One pipe along each brush feeds four spray nozzles with water at up to 8 bar, 4 l/min in all.

The nozzle bodies are bought: they clamp round a 20 mm pipe, are 20 mm wide, and seal with an O-ring round a hole in it. They sit at 129 and 387 mm to each side of the brush's middle, all facing the same way. Two clamps of the same width hold the pipe at ±252 mm. The brush is 792 mm long.

Water comes in at -168 mm through a branch 16 mm across, square to the pipe and turned 52.5 degrees round from the nozzles' direction. The ends are closed by plugs that enter 5 mm with a diameter of 17.7 mm. Plugs and branch stay on for good. The pipe stands in the open. 400 a year.

The nozzle bodies fix the outside at 20 mm, and the plugs ask for a bore of 18 mm. That makes a stock tube with a 1 mm wall. At 8 bar its wall sees 0.8 × 9 / 1 = 7 MPa, and perhaps three times that beside a hole, which 6061 bears easily even after welding.

The tube is 804 mm long. It ends 15 mm beyond the outer nozzles' centres, so their 20 mm bodies sit fully on it.

All five holes are 7 mm: four in a row for the nozzles, and one for the branch. Three nozzles lie to one side of the branch, so at most 3 l/min passes along the bore, at 0.2 m/s, and all four get nearly the same pressure.

It is sawn and then drilled in a jig, which keeps the four holes in line and sets the branch's angle. Aluminium takes the welded plugs and branch, and a powder coat protects the outside.

The part in FreeCAD (millimetres):

```python
"""Spray pipe."""

import FreeCAD as App
import Part
from FreeCAD import Vector

THICK = 6
HOOD = [(-101, 36), (-65, 83), (-10, 104), (11, 104)]
PIPE_D = 20
PIPE_WALL = 1
PIPE_Y = 402
NOZZLES = (-387, -129, 129, 387)
INLET_Y = -168


def unit(a, b):
    return (Vector(*b) - Vector(*a)).normalize()


def hole_at(origin, way, d, depth=2 * THICK):
    """A round hole through sheet, square to it."""
    return Part.makeCylinder(d / 2, depth, origin - way * (depth / 2), way)


Y = Vector(0, 1, 0)
Z = Vector(0, 0, 1)
FACET_WAY = unit(*HOOD[:2])
# straight down, as seen in the frame of the hood's first facet
INLET_WAY = Vector(-FACET_WAY.y, 0, -FACET_WAY.x)
JET_D = 7

outer = Part.makeCylinder(PIPE_D / 2, 2 * PIPE_Y, Y * -PIPE_Y, Y)
inner = Part.makeCylinder(PIPE_D / 2 - PIPE_WALL, 2 * PIPE_Y, Y * -PIPE_Y, Y)
pipe = outer.cut(inner)
for y in NOZZLES:
    pipe = pipe.cut(hole_at(Vector(0, y, -PIPE_D / 2), Z, JET_D))
pipe = pipe.cut(hole_at(INLET_WAY * (PIPE_D / 2) + Y * INLET_Y, INLET_WAY, JET_D))

result = pipe
Part.show(result)
```
